This part guides a test adapter into a 16 A industrial outlet and surrounds its pins. Heights start at the barrel's rim and rise toward the outlet; angles are seen from the outlet.

- Outlet: shroud 55.4 to 56.4 mm outside, rim at height 40.5. A key 6 mm wide stands within the last 4 mm at 90° and reaches radius 32. The lid hooks behind a square face at height -4.3, 270°, out to radius 32.4.
- Barrel: rim from radius 26.3 to 28.2, with a slot 2.7 wide and 6.3 deep at 270°, widened to 7 over its first 3.2 mm.
- Contact carrier: a disc 49.5 mm wide and 2.5 thick, put in through the mouth, top at height 3.5. Wells 9 mm wide hang 3.3 mm below it at radius 19.5, 54, 126 and 270°. Screws in them draw it toward the barrel.
- Plugging in sends 200 N from barrel to carrier.
- V-0; 5,000 a year; at most two mould slides.

The carrier is drawn toward the barrel, so this part can be clamped between them and needs no screws of its own. A ledge 2.5 mm thick carries the disc and a 64 mm flange rests on the barrel's rim. The 200 N shears the ledge at only about 0.6 MPa.

Three bays in the ledge take the carrier's wells. As they are unevenly spaced, the pins can stand only one way to the key.

PA6 V0 is moulded with the parting on the flange's rim. The key overhangs, so one slide forms its underside. With 0.5° of draft the shroud goes from 56.1 mm at the root to 55.45 at the rim, just inside the limits, and its wall from 3.1 to about 2.5 mm. A 0.8 mm lead-in opens the mouth.

Below the flange an 8 mm skirt overlaps the barrel's joint. The lid's lug has a longer root that lies in the barrel's slot and stops the front turning.

The part in OpenSCAD (millimetres):

```openscad
// Plug front. The flange's underside is at z = 0; a skirt enters the barrel and a ledge carries the contact carrier.

$fn = 96;
eps = 0.01;

DRAFT = 0.5;
SLOPE = tan(DRAFT);
PLAY = 0.15; // a side, between mouldings
// radii at the root
SHROUD_R = 28.05;
SHROUD_BORE_R = 24.9;
SHROUD_L = 37;
KEY_W = 6;
KEY_REACH = 32;
KEY_L = 4;
FLANGE_R = 32;
FLANGE_H = 3.5;
FLANGE_RIM = 2.7;
EDGE_R = 0.6;
LEAD_IN = 0.8;
LEAD_IN_L = 2;
LUG_W = 2.4;
LUG_L = 4.3;
LUG_RISE = 1.5;
LUG_REACH = 32.4;
LUG_ROOT_L = 6;
SKIRT_L = 8;
SKIRT_WALL = 1.7;
LEDGE_R = 22.5;
LEDGE_T = 2.5;
FLOOR_T = 2.5;
SCREW_R = 19.5; // all housing screws stand on this circle
BOSS_L = 42;
WELL_D = 9;
CARRIER_SCREWS = [54, 126, 270];
BARREL_L = 82.5;
BARREL_R = 28.2;
SPIGOT_L = 4;
WAIST_R = 25.9;
WAIST_Z = BOSS_L - SPIGOT_L; // the barrel's bore is narrowest here, BARREL_L - WAIST_Z below its rim
MOUTH_R = WAIST_R + (BARREL_L - WAIST_Z) * SLOPE;

top = FLANGE_H + SHROUD_L;
seat = FLANGE_H - FLOOR_T;
skirt_r = MOUTH_R - PLAY;
lean = SHROUD_L * SLOPE;
skirt_lean = SKIRT_L * SLOPE;
mouth_r = SHROUD_BORE_R + (top - LEAD_IN_L - seat) * SLOPE;

// Unit vector from p towards q, in the plane
function toward(p, q) =
    let (d = [q[0] - p[0], q[1] - p[1]]) d / norm(d);

// Arc of radius p[2] in the corner a-p-b; a corner without a radius stays sharp
function corner(a, p, b, steps = 10) =
    len(p) < 3 ? [p] :
    let (
        r = p[2],
        u = toward(p, a),
        v = toward(p, b),
        half = acos(u * v) / 2,
        w = (u + v) / norm(u + v),
        centre = [p[0], p[1]] + w * r / sin(half),
        middle = atan2(-w[1], -w[0]),
        sweep = (90 - half) * (cross(u, v) < 0 ? 1 : -1)
    )
    [for (i = [0 : steps])
        let (t = middle + sweep * (2 * i / steps - 1))
        centre + r * [cos(t), sin(t)]];

// Polygon of [x, y] and [x, y, fillet radius] points
module rounded_polygon(points) {
    n = len(points);
    polygon([
        for (i = [0 : n - 1])
            each corner(points[(i + n - 1) % n], points[i], points[(i + 1) % n])
    ]);
}

module section() {
    rounded_polygon([
        [skirt_r, 0],
        [FLANGE_R, 0, EDGE_R],
        [FLANGE_R - 0.1, FLANGE_RIM, EDGE_R],
        [SHROUD_R, FLANGE_H, EDGE_R],
        [SHROUD_R - lean, top, EDGE_R],
        [mouth_r + LEAD_IN, top, EDGE_R],
        [mouth_r, top - LEAD_IN_L, EDGE_R],
        [SHROUD_BORE_R, seat],
        [LEDGE_R, seat],
        [LEDGE_R, seat - LEDGE_T],
        [skirt_r - SKIRT_WALL - skirt_lean, seat - LEDGE_T],
        [skirt_r - SKIRT_WALL, -SKIRT_L],
        [skirt_r - skirt_lean, -SKIRT_L]
    ]);
}

// Key, beside the earth pin
module key() {
    height = KEY_L - 0.3;
    translate([0, KEY_REACH - KEY_W / 2, top - KEY_L])
        linear_extrude(height, scale = 1 - height * tan(2) / (KEY_W / 2)) {
            circle(d = KEY_W);
            translate([-KEY_W / 2, -KEY_W / 2])
                square([KEY_W, KEY_W / 2]);
        }
}

module lug(length, reach) {
    tip = LUG_W / 2 - 2 * length * SLOPE;
    intersection() {
        // outline
        rotate([90, 0, 0])
            linear_extrude(reach + eps)
                rounded_polygon([
                    [-tip, -length, 0.9],
                    [tip, -length, 0.9],
                    [LUG_W / 2, 0],
                    [LUG_W / 2, LUG_RISE],
                    [-LUG_W / 2, LUG_RISE],
                    [-LUG_W / 2, 0]
                ]);
        // side
        rotate([90, 0, 90])
            linear_extrude(2 * LUG_W, center = true)
                rounded_polygon([
                    [1 - skirt_r, LUG_RISE - 1],
                    [0.6 - reach, LUG_RISE],
                    [-reach, LUG_RISE - 0.5],
                    [-reach, 0],
                    [0.2 - reach, -length, 0.3],
                    [1 - skirt_r, -length]
                ]);
    }
}

// Bays in the ledge key the carrier by its screw wells
module bays() {
    for (a = CARRIER_SCREWS)
        rotate(a)
            translate([SCREW_R, 0, seat - LEDGE_T - eps])
                cylinder(r = WELL_D / 2 + PLAY, h = LEDGE_T + 2 * eps);
}

difference() {
    union() {
        rotate_extrude($fn = 240)
            section();
        key();
        // The outlet's lid hooks behind the lug's square back; its longer root keys the front to the barrel
        lug(LUG_L, LUG_REACH);
        lug(LUG_ROOT_L, BARREL_R);
    }
    bays();
}
```
